A six-way rotary air union sits inside a turning shaft. Its upper half must not turn with the shaft, so this part ties it to the fixed lid above. Heights are from the top of the union's body.
- Union's upper half: 28 mm across, from 0 to 14. Six tube fittings on it fill a 25 mm circle up to 29.
- Six 4 mm air tubes gather there and rise through the lid.
- Shaft's inside, turning: 38 mm across up to 48, then 26 mm up to 106.
- Lid: underside at 109, 12 mm thick, with a slot 22.4 mm wide and 38 mm long.
- Only the drag of the union's seals has to be held, but shaft and lid don't run perfectly true, and the union must not be strained.
- It goes in from below, with the union. 120 a year.

Holding the union rigidly at both ends would load its small bearings, so the stay is fixed at one end and floats at the other.

Below, a cup 36 mm outside and 28 mm inside slips over the union's upper half, and one M4 set screw holds it. The cup is 38 mm deep inside, which leaves about 10 mm above the fittings for the tubes to draw together. It has 1 mm of air to the shaft all round.

Above, a 24 mm stem passes the 26 mm bore. Its 18 mm hole takes the six tubes, whose bundle is about 12 mm across. The last 8 mm has two flats, 22 mm apart, which reach 5.8 mm into the lid's slot with 0.4 mm of play and can slide along it. The shoulders below the flats stop 2.2 mm under the lid. Flats only 6 mm long, on a stay of the same overall length, would leave 0.2 mm there. The lengths of shaft, union and stay can together be out by more, and the lid would then press on the union's bearings.

It is turned from C45 hollow bar, then milled for the flats and tapped. Zinc plating keeps rust off the tubes.

The model, in CadQuery:

```python
"""Union stay."""

import cadquery as cq

CUFF_FLAT = 37
LID_T = 12
STAY_FLATS = 22
LID_Z = -CUFF_FLAT - LID_T
UNION_L = 84
UNION_Z = -242
STAY_PLAY = 2.2  # from the shoulders below the flats to the lid, for errors of length
ROTOR_D = 28
ROTOR_H = 14
STAY_Z, STAY_CUP_D, STAY_CUP_L, STAY_D, STAY_BORE, STAY_FLATS_L = UNION_Z + UNION_L + 1, 36, 44, 24, 18, 8
STAY_L = LID_Z - STAY_PLAY + STAY_FLATS_L - STAY_Z
STAY_CHAMFER = 0.5
STAY_TAP_D, STAY_TAP_DEPTH = 4, 5


def make_union_stay():
    """Its cup sits on the union's rotor, its flats float in the lid's slot, and the tubes run through it.

    z = 0 is the cup's lower edge, 1 mm above the top of the union's body.
    """
    c = STAY_CHAMFER
    cup_r, stay_r, rotor_r, bore_r = STAY_CUP_D / 2, STAY_D / 2, ROTOR_D / 2, STAY_BORE / 2
    floor = STAY_CUP_L - 6
    outside = [
        (cup_r - c, 0), (cup_r, c),
        (cup_r, STAY_CUP_L - c), (cup_r - c, STAY_CUP_L),
        (stay_r, STAY_CUP_L),
        (stay_r, STAY_L - c), (stay_r - c, STAY_L),
    ]
    inside = [
        (rotor_r + c, 0), (rotor_r, c),
        (rotor_r, floor),
        (bore_r + c, floor), (bore_r, floor + c),
        (bore_r, STAY_L - c), (bore_r + c, STAY_L),
    ]
    part = (
        cq.Workplane("XZ")
        .polyline(outside + inside[::-1])
        .close()
        .revolve(360, (0, 0, 0), (0, 1, 0))
    )
    flats = (
        cq.Workplane("XY", origin=(0, 0, STAY_L - STAY_FLATS_L))
        .pushPoints([(0, s * (STAY_FLATS + STAY_D) / 2) for s in (-1, 1)])
        .rect(STAY_D, STAY_D)
        .extrude(STAY_FLATS_L)
    )
    tap = (
        cq.Workplane("YZ", origin=(STAY_CUP_D / 2, 0, ROTOR_H / 2))
        .circle(STAY_TAP_D / 2)
        .extrude(-STAY_TAP_DEPTH)
    )
    return part.cut(flats).cut(tap)


result = make_union_stay()
```
